- The drill at the end of a toy rover's arm, for show and for turning by hand.
- It hangs on a plastic rod below a ball. Datum: the ball's centre, heights measured down the rod.
- Rod: a hexagonal shank, 6.1 mm across flats and 6.8 mm over its blunt corners, from 14.1 to 56.6 mm. Beyond each end a 2 mm cone, 6 mm across where it starts, leads to a round head, 7.2 mm across. The lower head ends at 65.1 mm and is free.
- The child fits the part over the lower head. It must not fall off after that.
- It turns without end, stays where it is left, and may slide up to 10 mm.
- The tip must lie 85 to 100 mm down, to reach the floor.
- At most 1 g, because the arm is held by friction.
- It comes flat in the box. 30,000 a year.

At 1 g and packed flat, this has to be a folded card: 0.5 mm PP, cut and creased on a steel-rule die, about 0.6 g. The outline gives a body up to about 29 mm wide and a tapering bit with nicked edges, whose tip lies 90.3 mm below the ball.

Two tabs fold back 90 degrees, one at the top and one out of the window, and the rod runs through both. Two holes far apart keep the card in line with the rod; one would let it flap.

Each hole is a hexagon of 6.7 mm across flats. Its sides bow to let the 7.2 mm head through, then rub on the shank's corners by 0.05 mm a side. This grips it in six positions a turn. The heads' cones stop it after 0.9 mm down or 6 mm up. Between those positions, or if the holes come out wide, friction on the lower cone must hold it.

The part in CadQuery (millimetres):

```python
"""Drill. Two tabs fold back, the lower one out of the window. The rod is threaded through both; the drill turns on it, and the rod's heads keep it on.
The ball's centre is at (0, 0, -8.2): y runs up the rod, so heights below the ball are negative, and z = 0 is the card's back, toward the rod."""

import math

import cadquery as cq

SHEET = 0.5  # a crease is drawn as a bend of one thickness's radius
DRILL_TOP, DRILL_SILL, DRILL_OFFSET = -19.9, -57.4, 8.7
DRILL_SIDE = [(7, DRILL_TOP), (7.1, -24.5), (8, -28.5), (12.3, -38), (14.7, -47), (13.6, -54), (9.3, -63.7)]
DRILL_NECK = [(5.2, -63.7), (4.6, -73.7)]
BIT_W, BIT_TIP_W, BIT_END, BIT_TURNS, BIT_NICK = 14.8, 7.2, -90.3, 4, 0.3
DRILL_WINDOW = [(7.3, DRILL_SILL), (8.3, -47), (6, -41.2), (0, -38.8)]
DRILL_EYE_D, DRILL_TAB_W, DRILL_ROUND, DRILL_RELIEF = 18.4, 13.6, 1.5, 0.4
DRILL_GRIP_AF = 6.7  # both tabs have a six-sided hole: its sides bow to pass a head, and rub on the shank's corners
DRILL_HOLE_AT = DRILL_OFFSET - 2 * SHEET


def drill_window():
    outline = (
        cq.Workplane()
        .moveTo(0, DRILL_SILL)
        .lineTo(*DRILL_WINDOW[0])
        .spline(DRILL_WINDOW[1:], tangents=[(0, 1), (-1, 0)], includeCurrent=True)
        .mirrorY()
        .val()
    )
    # Cleaning joins the two halves of the arch into one curve.
    return cq.Workplane().placeSketch(cq.Sketch().face(outline).clean()).extrude(SHEET)


def drill_side():
    """The curved side, and the arc that rounds its lower corner."""
    side = cq.Edge.makeSpline([cq.Vector(*p) for p in DRILL_SIDE])
    bottom = DRILL_SIDE[-1][1]
    # The arc's centre is DRILL_ROUND from both the curve and the bottom edge: halve the interval to find where it touches the curve.
    low, high = side.paramAt(0.9), side.paramAt(1)
    for _ in range(50):
        touch = (low + high) / 2
        point, tangent = side.positionAt(touch, "parameter"), side.tangentAt(touch, "parameter")
        centre = point + cq.Vector(tangent.y, -tangent.x) * DRILL_ROUND
        if centre.y > bottom + DRILL_ROUND:
            low = touch
        else:
            high = touch
    arc = cq.Edge.makeTangentArc(point, tangent, cq.Vector(centre.x, bottom))
    return side.trim(side.paramAt(0), touch), arc, (centre.x, bottom)


def drill_sheet():
    top, lead = DRILL_NECK[1][1], (DRILL_NECK[1][1] - BIT_END) / (BIT_TURNS + 1)
    taper = (BIT_W - BIT_TIP_W) / 2 / (top - BIT_END)
    bit_corners = [(BIT_W / 2, top), (BIT_TIP_W / 2, BIT_END)]
    side, arc, arc_end = drill_side()
    straights = cq.Wire.makePolygon(
        [
            cq.Vector(*p)
            for p in (arc_end, *DRILL_NECK, *bit_corners, (0, BIT_END), (0, DRILL_TOP), DRILL_SIDE[0])
        ]
    )
    half = (
        cq.Sketch()
        .face(cq.Wire.assembleEdges([side, arc, *straights.Edges()]))
        .vertices()
        .filter(lambda v: any(math.dist((v.X, v.Y), p) < 0.05 for p in bit_corners))
        .fillet(DRILL_ROUND)
    )
    relief = cq.Workplane().moveTo(DRILL_TAB_W / 2 + DRILL_RELIEF, DRILL_SILL).circle(DRILL_RELIEF).extrude(SHEET)
    # The bit's flutes nick its edges.
    nicks = (
        cq.Workplane()
        .pushPoints(
            [
                (BIT_W / 2 - taper * lead * k + DRILL_ROUND - BIT_NICK, top - lead * k - lead / 4)
                for k in range(1, BIT_TURNS + 1)
            ]
        )
        .circle(DRILL_ROUND)
        .extrude(SHEET)
    )
    return (
        cq.Workplane()
        .placeSketch(half)
        .extrude(SHEET)
        .cut(relief)
        .cut(nicks)
        .mirror("YZ", union=True)
        .cut(drill_window())
    )


def bend(y, width):
    """A quarter turn down from the sheet's edge at y."""
    return (
        cq.Workplane("XZ", origin=(0, y, 0))
        .moveTo(0, SHEET / 2)
        .rect(width, SHEET)
        .revolve(90, (0, -SHEET, 0), (-1, -SHEET, 0))
    )


def tab(y, width, diameter):
    """The flap below the bend at y: a strip with a round end, and the grip hole at its centre."""
    flap = cq.Plane(origin=(0, y + SHEET, -SHEET), xDir=(1, 0, 0), normal=(0, 1, 0))
    shoulder = DRILL_HOLE_AT - math.sqrt((diameter / 2) ** 2 - (width / 2) ** 2)
    grip_hole = (
        cq.Workplane(flap)
        .center(0, DRILL_HOLE_AT)
        .polygon(6, DRILL_GRIP_AF / math.cos(math.pi / 6))
        .extrude(SHEET)
        .edges("|Y")
        .fillet(SHEET)
    )
    return (
        cq.Workplane(flap)
        .moveTo(width / 2, 0)
        .lineTo(width / 2, shoulder)
        .threePointArc((0, DRILL_HOLE_AT + diameter / 2), (-width / 2, shoulder))
        .lineTo(-width / 2, 0)
        .close()
        .extrude(SHEET)
        .cut(grip_hole)
    )


drill = drill_sheet()
for y, width, diameter in (
    (DRILL_TOP, 2 * DRILL_SIDE[0][0], DRILL_EYE_D),
    (DRILL_SILL, DRILL_TAB_W, DRILL_TAB_W),
):
    drill = drill.union(bend(y, width)).union(tab(y, width, diameter))

result = drill
```
